Where a rubber cable enters an outdoor connector, this seal keeps splashes out at -20 to +40 °C, on any sheath from 17.5 to 22.2 mm. Its seat is a recess 29.4 mm across with a 23 mm hole in its floor, which is the datum. A collet comes down on it, stopping 1.6 mm above the floor; its bore is 25.6 mm there and narrows to 21.1 mm at 25 mm, where sprung fingers press inward, and claws from 29 mm up must reach the bare sheath. Each of the year's 10,000 energy meters has two such entries, one in its plug and one in its coupler, so 20,000 seals are needed a year.

Water has two ways in, along the sheath and round the seat, and one moulded piece can close both. I choose EPDM for its weather resistance and stretch.

The seat is sealed by a flange 29 mm across and 2 mm thick. The collet stops at 1.6 mm, which squeezes it by 20%.

From the flange a thin funnel leads to the sheath. It starts at 22.5 mm bore, so even the thickest cable slides in, and narrows to 17 mm, where a straight land 6 mm long does the sealing. On a 17.5 mm sheath the land stretches by 3%, on 22.2 mm by 31%, and the fingers press it down in both cases.

The wall is 1.3 mm. That makes the funnel 22.5 + 2.6 = 25.1 mm across at the flange, and 22.2 + 2.6 = 24.8 mm where the thickest cable stretches it, so it still fits inside the collet's foot. The seal ends at 24 mm, short of the claws. It is compression moulded and parted at its end faces.

CAD program (CadQuery, mm):

```python
"""Cable seal. As moulded: a thin funnel whose end stretches over the sheath."""

import cadquery as cq

COLLET_D = 29
ENTRY_D = 23
SEAL_BORE, SEAL_T, SEAL_L, SEAL_LAND = 17, 1.3, 24, 6
SEAL_FLANGE = 2


def turned(*outline):
    """An outline of (diameter, z) revolved about z."""
    return (
        cq.Workplane("XZ")
        .polyline([(d / 2, z) for d, z in outline])
        .close()
        .revolve(360, (0, 0), (0, 1))
    )


mouth, land, end = ENTRY_D - 0.5, SEAL_L - SEAL_LAND, SEAL_BORE + 2 * SEAL_T
seal = turned((mouth, 0), (COLLET_D, 0), (COLLET_D, SEAL_FLANGE), (mouth + 2 * SEAL_T, SEAL_FLANGE), (end, land),
              (end, SEAL_L), (SEAL_BORE, SEAL_L), (SEAL_BORE, land), (mouth, SEAL_FLANGE))

result = seal
```
